Two ball bearings, 60 x 85 x 13 mm, sit side by side in an aluminium seat 26.1 mm deep and carry a hollow shaft in a robot's forearm. Their seat loosens when the arm gets about 40 K warmer, so this part has to keep the outer rings in; at assembly it also pushes them home. It lies on the flat face round the seat, which has four M6 threads on a 106 mm circle, and a 68 mm shaft shoulder turns in its middle. At one of the two places it has to lie inside a round bore of 130 mm; at the other it has to slip over toothed pulleys, 75.2 mm across, on its way to the seat. Thrust is small, the space is dry, and the robots use 1,800 a year.

A flat plate does the job, so it is laser-cut from 4 mm mild steel and deburred, with no machining.

The 76 mm hole sets both clearances. It overlaps the 85 mm outer ring by 4.5 mm all round, enough to push on and to hold, and it leaves 4 mm round the turning shoulder. It must not be cut smaller, because it passes the 75.2 mm pulleys with only 0.4 mm all round. The two bearings fill 26 of the seat's 26.1 mm, so the plate lies flat on the casting and the rings can creep by only 0.1 mm when the seat lets go.

The outline is a 100 mm square, with the four 6.6 mm holes in its corners. A round plate would carry metal between the screws that does nothing. The corners are rounded to 20 mm, which brings the diagonal down to 125 mm, so the plate fits the 130 mm bore.

The model, in CadQuery:

```python
"""Bearing retainer."""

import cadquery as cq

CLEAR = {3: 3.4, 4: 4.5, 5: 5.5, 6: 6.6, 8: 9, 10: 11, 12: 13.5, 16: 17.5, 20: 22}
RETAINER, RETAINER_RING = (100, 76, 4), (106, 6, 4, 45)  # square, bore, thickness


def make_bearing_retainer():
    side, bore, thickness = RETAINER
    ring_d, screw, count, start = RETAINER_RING
    return (
        cq.Workplane("XY")
        .rect(side, side)
        .extrude(thickness)
        .edges("|Z")
        .fillet(20)
        .faces(">Z")
        .workplane(origin=(0, 0, thickness))
        .hole(bore)
        .faces(">Z")
        .workplane(origin=(0, 0, thickness))
        .polarArray(ring_d / 2, start, 360, count)
        .hole(CLEAR[screw])
    )


result = make_bearing_retainer()
```
